- Two a year: the striking plate of a table tennis robot's paddle, which should play like an ordinary racket.
- Datum: the wrist's centre; x outward, y backward, z up, in mm. The hand points down.
- A flat metal bracket, 4 thick, lies against the back, from y −32 to y −36. It ends at z −156, where it is 28 wide. It has 3.4 holes at (−28, −76), (−3, −148) and (7, −148).
- A rubber sheet is bonded to the front, so nothing may stand out there.
- The middle of the hitting area belongs near z −137, the point the controller aims with.
- The ball weighs 2.7 g and meets the paddle at about 10 m/s. Taken as 1 ms of contact, that is some 50 N, at worst at the far edge.
- The hand also carries up to 0.5 kg. Dry indoor air.

An ordinary racket has a wooden blade, so I use plywood, 6 mm thick. The outline is an ellipse of 156 × 170 mm centred at (−4, −137), cut straight at z −64. The lower edge is then at z −222.

A ball at that edge acts 66 mm beyond the bracket's end, which is only 28 mm wide. If no more than that width of the blade took the bending, 50 N × 66 mm on 28 × 6² / 6 = 168 mm³ would be 20 MPa. Birch plywood bears nearly 30 MPa even across its face grain, so that kind will do.

The screws settle the thickness. Tapping screws of 2.9 × 9.5 go through the 4 mm bracket and 5.5 mm into the wood, which leaves their tips 0.5 mm under the front. Such a screw may be 0.8 mm over its length, so any tip that stands out is filed flush before the rubber goes on. A 5 mm blade would let them stand out in front.

A laser cuts the outline and the three 2.3 mm pilot holes in one setting, so the holes match the bracket without a drilling jig.

The part in CadQuery (millimetres):

```python
"""Paddle blade."""

import math
import cadquery as cq

FLANGE_Y = -32
BRACKET_T = 4
BLADE_T = 6
TOOL_Y = FLANGE_Y - BRACKET_T  # the front of the bracket
BLADE_AT, BLADE_SPOTS = (-4, -137), ((-3, -148), (7, -148))
BLADE_TOP = -64
PILOT_D = 0.8 * 2.9  # pilot holes of 0.8 of a tapping screw's diameter

# The ellipse's parameter where the flat top cuts it
top_angle = math.degrees(math.asin((BLADE_TOP - BLADE_AT[1]) / 85))

blade = (
    cq.Workplane("XZ", origin=(0, TOOL_Y, 0))
    .moveTo(*BLADE_AT)
    .ellipseArc(78, 85, 180 - top_angle, 360 + top_angle, startAtCurrent=False)
    .close()
    .extrude(BLADE_T)
    .pushPoints([(-28, -76), *BLADE_SPOTS])
    .circle(PILOT_D / 2)
    .cutBlind(BLADE_T)
)

result = blade
```
